Each of a prosthetic hand's four fingers needs a cover over its first segment, to hide the joints and keep cloth out. Take the knuckle pin as datum, with x toward the fingertip and z up. The segment is two metal cheeks, 12 mm across their outsides, that rise 3.2 mm above the pin. The cheek away from the thumb is 2 mm thick and has M2 threads at (23, −1.6) and (15, 0). Between the cheeks a fixed block sweeps a radius of 8.8 mm over the top of the pin as the finger bends through 90°. The next joint lies at x 30, and a barrel-shaped hump on the outer segment turns about it at 13.3 mm radius. Fingers stand at 16 mm pitch, all with the same cover. It carries no working load, only knocks. Forty a year.

Width is what this part has least of. At 14.8 mm across, neighbouring covers clear each other by 1.2 mm, and each side wall is left with at most 1.4 mm outside the cheeks.

The top is hollowed to a 1.1 mm skin, so the fixed block can sweep beneath it. Toward the fingertip the opening follows the hump with a 0.4 mm gap, and the side walls run on past it to a point. A raised ridge runs along the top, and a fine crease follows each lower edge.

Two countersunk M2 × 3 screws hold it from one side. Through the 1.4 mm wall they reach 1.6 mm into the cheek, which is four turns. That is little, but the cover carries no load, and a longer screw would come out inside the 2 mm cheek.

PA12 from the powder printer suits this thin curved shell, painted afterwards.

The model, in FreeCAD:

```python
"""Knuckle cover. The pointed cover, with its ridge and a crease along each lower edge. It carries no load, so its screws take only the four turns that the cheek leaves them.
The origin is the knuckle pin, with z up; but x runs toward the wrist here, so all that lies toward the fingertip has a negative x. y runs away from the thumb."""

import math
import FreeCAD as App
import Part
from FreeCAD import Vector

MIDDLE_JOINT = (-30, 0)
SEGMENT_W = 12
COVER_SCREWS = ((-23, -1.6), (-15, 0))
COVER_ROWS = ((-30, 7.2, -1, 5.2), (-18, 7.4, 0, 7.8), (-6, 7.4, 2, 10.6), (8, 7.3, 4, 13.6))
COVER_SIDE = ((3, -0.5, 1), (5, 7, 4), (5.5, 16, 0), (-16, 14, 0), (-20.5, 5.5, 4), (-28, -2.5, 1), (-21, -5.2, 3), (-11.5, -5.5, 2), (-6, -2, 3))
COVER_CREASE = ((-24, -4.9), (-20, -4), (-12, -4), (-8, -2.4))
COVER_HALF, HUMP_R, HUMP_FALL = 7.4, 13.3, 4.5
RIDGE_ROWS = ((-17, 1.7, 6.6, 9, 2.4), (-6, 1.9, 9, 12.3, 2.4), (2, 1.8, 11, 14, 2.4), (5.5, 1.3, 12.4, 14.6, 2.2), (6.5, 0.6, 13.4, 14.4, 2))


def blend(rows, t):
    """The row at t (0 to 1) on curves that pass through the given rows and never overshoot them."""
    steps = [math.hypot(b[0] - a[0], max(abs(v - u) for u, v in zip(a[1:9], b[1:9])) / 2) for a, b in zip(rows, rows[1:])]
    rates = [[(v - u) / h for u, v in zip(a, b)] for a, b, h in zip(rows, rows[1:], steps)]
    slopes = [rates[0], *([2 * p * q / (p + q) if p * q > 0 else 0 for p, q in zip(a, b)] for a, b in zip(rates, rates[1:])), rates[-1]]
    s, k = t * sum(steps), 0
    while k < len(steps) - 1 and s > steps[k]:
        s, k = s - steps[k], k + 1
    f, h = s / steps[k], steps[k]
    return [(1 + 2 * f) * (1 - f) ** 2 * a + f * (1 - f) ** 2 * h * p + f * f * (3 - 2 * f) * b + f * f * (f - 1) * h * q
            for a, b, p, q in zip(rows[k], rows[k + 1], slopes[k], slopes[k + 1])]


def ring(row, count):
    """Evenly spaced points round one section. A row is x; y and z of its -y, top, +y and bottom extremes; and how full its four quarters are (2: an ellipse)."""
    x, y0, z_left, y_top, z1, y1, z_right, y_low, z0, *full = row
    quarters = [(y_low, z_right, y1, z0, full[2], 1), (y_top, z_right, y1, z1, full[1], 0), (y_top, z_left, y0, z1, full[0], 1), (y_low, z_left, y0, z0, full[3], 0)]
    fine = []
    for y, z, wide, high, n, backward in quarters:
        for k in range(60):
            t = math.pi / 2 * ((60 - k) if backward else k) / 60
            r = (abs(math.cos(t)) ** n + abs(math.sin(t)) ** n) ** (-1 / n)
            fine.append((y + (wide - y) * r * math.cos(t), z + (high - z) * r * math.sin(t)))
    fine.append(fine[0])
    run = [0]
    for a, b in zip(fine, fine[1:]):
        run.append(run[-1] + math.dist(a, b))
    points = []
    for k in range(count):
        s = run[-1] * k / count
        i = sum(length <= s for length in run) - 1
        f = (s - run[i]) / (run[i + 1] - run[i])
        points.append(Vector(x, *(a + (b - a) * f for a, b in zip(fine[i], fine[i + 1]))))
    return points


def even(rows):
    """Full rows for a body that is the same to both sides, from (x, half width, bottom, top, fullness)."""
    return tuple((x, -half, (low + top) / 2, 0, top, half, (low + top) / 2, 0, low, n, n, n, n) for x, half, low, top, n in rows)


def net(rows, inset, count, steps):
    """Rings of points on a body, lying inset under its skin."""
    rings = [ring(blend(rows, k / (steps - 1)), count) for k in range(steps)]
    out = []
    for k, points in enumerate(rings):
        before, after, moved = rings[max(k - 1, 0)], rings[min(k + 1, steps - 1)], []
        for i, p in enumerate(points):
            way = points[(i + 1) % count] - points[i - 1]
            across, along = Vector(0, way.z, -way.y).normalize(), after[i] - before[i]
            depth = inset * min(math.hypot(1, along.dot(across) / along.x), 1.8)
            moved.append(p - across * depth)
        out.append(moved)
    return out


def body(rows, inset=0.0, count=24, steps=14):
    """The smooth solid along X through the rows."""
    wires = []
    for points in net(rows, inset, count, steps):
        curve = Part.BSplineCurve()
        curve.interpolate(Points=points, PeriodicFlag=True, Parameters=[float(k) for k in range(count + 1)])
        wires.append(Part.Wire([curve.toShape()]))
    return Part.makeLoft(wires, True, False, False, 8)


def outline(points):
    """An (x, z) polygon with rounded corners; the third number is the corner's radius."""
    corners = []
    for k, (x, z, r) in enumerate(points):
        here = Vector(x, 0, z)
        back, on = (Vector(points[j % len(points)][0], 0, points[j % len(points)][1]) - here for j in (k - 1, k + 1))
        half = back.getAngle(on) / 2
        cut = min(r / math.tan(half), 0.48 * back.Length, 0.48 * on.Length)
        back.normalize()
        on.normalize()
        if cut > 0.05:
            inward = (back + on) * (cut * (1 - math.sin(half)) * math.tan(half) / math.sin(2 * half))
            corners.append([here + back * cut, here + inward, here + on * cut])
        else:
            corners.append([here])
    edges = []
    for corner, following in zip(corners, corners[1:] + corners[:1]):
        if len(corner) == 3:
            edges.append(Part.Arc(*corner).toShape())
        edges.append(Part.LineSegment(corner[-1], following[0]).toShape())
    return Part.Face(Part.Wire(edges))


def beside(points, gap):
    """The line that runs gap to the right of the given one."""
    out, count = [], len(points)
    for k, p in enumerate(points):
        pairs = [(points[k - 1], p)] * (k > 0) + [(p, points[(k + 1) % count])] * (k < count - 1)
        normals = [Vector(b[1] - a[1], a[0] - b[0], 0).normalize() for a, b in pairs]
        move = (normals[0] + normals[-1]) * (gap / (1 + normals[0].dot(normals[-1])))
        out.append((p[0] + move.x, p[1] + move.y))
    return out


def ribbon(line, width, r=20):
    """A band along a line."""
    sides = [beside(line, way * width / 2) for way in (1, -1)]
    return outline([(*p, 0 if k in (0, len(line) - 1) else r) for side in (sides[0], sides[1][::-1]) for k, p in enumerate(side)])


def across(face, y0, y1):
    """An (x, z) outline from y0 to y1."""
    return face.translated(Vector(0, y0, 0)).extrude(Vector(0, y1 - y0, 0))


def block(x0, x1, y0, y1, z0, z1):
    return Part.makeBox(x1 - x0, y1 - y0, z1 - z0, Vector(x0, y0, z0))


CLEAR = {1.6: 1.8, 2: 2.2, 2.5: 2.7, 3: 3.4}
SUNK_D = {2: 4.5, 2.5: 5.6, 3: 6.7}


def countersunk(at, into, d, depth):
    """A clearance hole for a countersunk screw whose head lies at the given point."""
    head, hole = SUNK_D[d] / 2, CLEAR[d] / 2
    sink = head - hole
    access = Part.makeCylinder(head, 2.5, at - into * 2.5, into)
    cone = Part.makeCone(head, hole, sink, at, into)
    shank = Part.makeCylinder(hole, depth - sink, at + into * sink, into)
    return access.multiFuse([cone, shank])


def hump(gap):
    """The barrel about the middle joint in which the outer segment's hump ends."""
    r, half = HUMP_R + gap, SEGMENT_W / 2 + 0.1
    x, z = MIDDLE_JOINT
    start, end = Vector(x, -half, z - r + HUMP_FALL), Vector(x, half, z - r + HUMP_FALL)
    arc = Part.Arc(start, Vector(x, 0, z - r), end).toShape()
    rest = Part.makePolygon([end, Vector(x, half, z), Vector(x, -half, z), start])
    face = Part.Face(Part.Wire([arc] + rest.Edges))
    return face.revolve(Vector(x, 0, z), Vector(0, 1, 0), 360)


rows = tuple((x, -half, mid, 0, top, half, mid, 0, -15, 2.4, 2.4, 6, 6) for x, half, mid, top in COVER_ROWS)
half = SEGMENT_W / 2
part = body(rows, count=32, steps=6)
part = part.common(across(outline(COVER_SIDE), -9, 9))
part = part.cut(across(ribbon(COVER_CREASE, 0.5), -9, 9).cut(body(rows, 0.25, count=32, steps=6)))
part = part.fuse(body(even(RIDGE_ROWS), count=12, steps=10)).removeSplitter()
part = part.cut(body(rows, 1.1, count=32, steps=6).common(block(-29, 7, -half - 0.1, half, 0, 20)))
part = part.cut(block(-32, 9, -half - 0.1, half, -9, 3.4))
part = part.cut(hump(0.4).common(block(-50, 0, -half - 0.1, half, -20, 20)))
for x, z in COVER_SCREWS:
    part = part.cut(countersunk(Vector(x, COVER_HALF, z), Vector(0, -1, 0), 2, 2))

result = part.removeSplitter()
Part.show(result)
```
